This screw turns without advancing and pulls a steel cage up its thread to clamp a wire. It is tightened to 2.5 N m, with a cross bit size 2 or a flat blade, and must never fall out. Output is 600,000 a year, two for each device.

Distances run forward from the hardened plate that its tip turns on. The plate has a 2.6 mm hole, 0.8 mm deep, over copper that must not be touched. The cage carries 3 mm of M5 x 0.8 thread, starting at 0.3 mm with the terminal open and at 7.2 mm when fully closed.

The housing leaves a round space of 8.4 mm that ends at 15.7 mm under a rim. From there a well of 7 mm leads out to the surface at 21 mm. The head is live, so it has to stay well below that surface.

A rim that is narrower than the space under it suggests the captive feature: a flange 8 mm across under a 7 mm well. It lies 0.3 mm below the rim. The head above is 6.7 mm across and ends at 18.1 mm, so it stays 2.9 mm deep in the well.

The thread runs to 13.5 mm, past the 10.25 mm that the closed cage needs. The tip has a 0.6 mm pilot that centres in the plate's hole without reaching the copper, and a flat shoulder round it takes the thrust. At 2.5 N m that is about 3.2 kN, or 3,200 / 14.2 = 225 MPa in the thread's stress area.

The head combines a cross, with wings 5 mm long and a cone that centres the bit, with a slot 1 mm wide. Boron steel is cold-headed, thread-rolled, hardened and zinc-plated, which suits both the shape and the number.

CAD program (OpenSCAD, mm):

```openscad
// Terminal screw. M5 with a flange that keeps it captive, and a coned size 2 cross with a slot.

$fn = 96;

SCREW_D = 5;
SCREW_L = 14.5;
PILOT_D = 2.4;
PILOT_TIP = 1.6;
PILOT_L = 0.6;
FLANGE_D = 8;
FLANGE_H = 0.9;
HEAD_D = 6.7;
HEAD_H = 3.6;
HEAD_R = 0.6;
SLOT_W = 1;
SLOT_DEEP = 1;
CROSS_L = 5;
CROSS_W = 1;
CROSS_DEEP = 2.6;
CONE_MOUTH = 3.4;
CONE_FLOOR = 1.6;
CONE_POINT = 0.3;

top = SCREW_L + HEAD_H;

module screw_profile(shank) {
    polygon(concat(
        [
            [0, -PILOT_L],
            [PILOT_TIP / 2, -PILOT_L],
            [PILOT_D / 2, 0],
            [2, 0],
            [shank / 2, 0.4],
            [shank / 2, SCREW_L],
            [FLANGE_D / 2, SCREW_L],
            [FLANGE_D / 2, SCREW_L + FLANGE_H],
            [HEAD_D / 2, SCREW_L + FLANGE_H]
        ],
        // rounded rim of the head
        [for (i = [0:24])
            let (a = i * 90 / 24)
            [HEAD_D / 2 - HEAD_R + HEAD_R * cos(a), top - HEAD_R + HEAD_R * sin(a)]],
        [
            [CONE_MOUTH / 2, top],
            [CONE_FLOOR / 2, top - CROSS_DEEP],
            [0, top - CROSS_DEEP - CONE_POINT]
        ]
    ));
}

difference() {
    rotate_extrude()
        screw_profile(SCREW_D);
    translate([0, 0, top]) {
        cube([FLANGE_D, SLOT_W, 2 * SLOT_DEEP], center = true);
        // the wings end square and have no marks between them
        for (a = [0, 90])
            rotate([0, 0, a])
                cube([CROSS_L, CROSS_W, 2 * CROSS_DEEP], center = true);
    }
}
```
